Each half of a small drone's tail is a 2 mm foam panel, and its outer edge needs a stiffener. Ten of these are made a year, two for each aircraft.

The panel's edge is straight and 148 mm long, from the body to the elevator's hinge. At the body end your part is glued into a printed socket 20 mm deep, which can be bored up to 4 mm. From there on it is glued along the foam, and it must stop short of the hinge line.

Air pressure on the tail reaches about 20 Pa; take 0.5 N across the free end. The tail is far behind the centre of gravity, so each gram here needs more than a gram of balance in the nose.

The stiffener is a cantilever, 144 mm long with 20 mm in the socket, so 124 mm are free. At 0.5 N the moment at the socket is 62 N mm.

I take drawn 6061 tube, 3 mm outside with a 0.5 mm wall. The stress is 62 / 2.13 = 29 MPa, and the end moves 1.4 mm, even without help from the foam. The tube weighs 1.5 g. A solid rod of the same diameter would be only a quarter stiffer, and 80 % heavier, in a bad place for balance.

A round tube fits a plain drilled socket and can be glued in at any turn. The length leaves the far end almost 4 mm short of the hinge, so the elevator swings free. The tube is sawn to length and anodised; nothing else needs to be done to it.

The part in build123d (millimetres):

```python
"""Tail rod."""

from math import atan2, cos, degrees, dist, radians, sin, tan
from build123d import *

def polar(length, angle, start=(0, 0)):
    return (start[0] + length * cos(radians(angle)), start[1] + length * sin(radians(angle)))


def heading(a, b):
    return degrees(atan2(b[1] - a[1], b[0] - a[0]))


ROD = 3
ROD_WALL = 0.5
TAIL_ROD_LONG = 144


def figure(runs):
    """A face from its runs of outline in turn: two points are a line, three an arc."""
    edges = [Edge.make_line(*run) if len(run) == 2 else Edge.make_three_point_arc(*run) for run in runs if dist(run[0], run[-1]) > 1e-6]
    face = Face(Wire(edges))
    return Sketch([face if face.normal_at().Z > 0 else -face])


def outline(*corners):
    """A polygon; a corner given as (x, y, r) is rounded."""
    bends = []
    for before, (x, y, *r), after in zip(corners[-1:] + corners[:-1], corners, corners[1:] + corners[:1]):
        back, on = heading((x, y), before), heading((x, y), after)
        half = ((on - back + 180) % 360 - 180) / 2
        radius, slope = r[0] if r else 0, radians(abs(half))
        bends.append([polar(radius / tan(slope), back, (x, y)), polar(radius / sin(slope) - radius, back + half, (x, y)), polar(radius / tan(slope), on, (x, y))])
    return figure([run for bend, following in zip(bends, bends[1:] + bends[:1]) for run in (bend, [bend[2], following[0]])])


def turned(*profile):
    """A solid of revolution about z, from its (radius, z) corners."""
    with BuildPart() as piece:
        revolve(Plane.XZ * outline(*profile), Axis.Z)
    return piece.part


def sleeve(outside, bore, length):
    return turned((bore / 2, 0), (outside / 2, 0), (outside / 2, length), (bore / 2, length))


length = TAIL_ROD_LONG
wall = ROD_WALL

result = sleeve(ROD, ROD - 2 * wall, length)
```
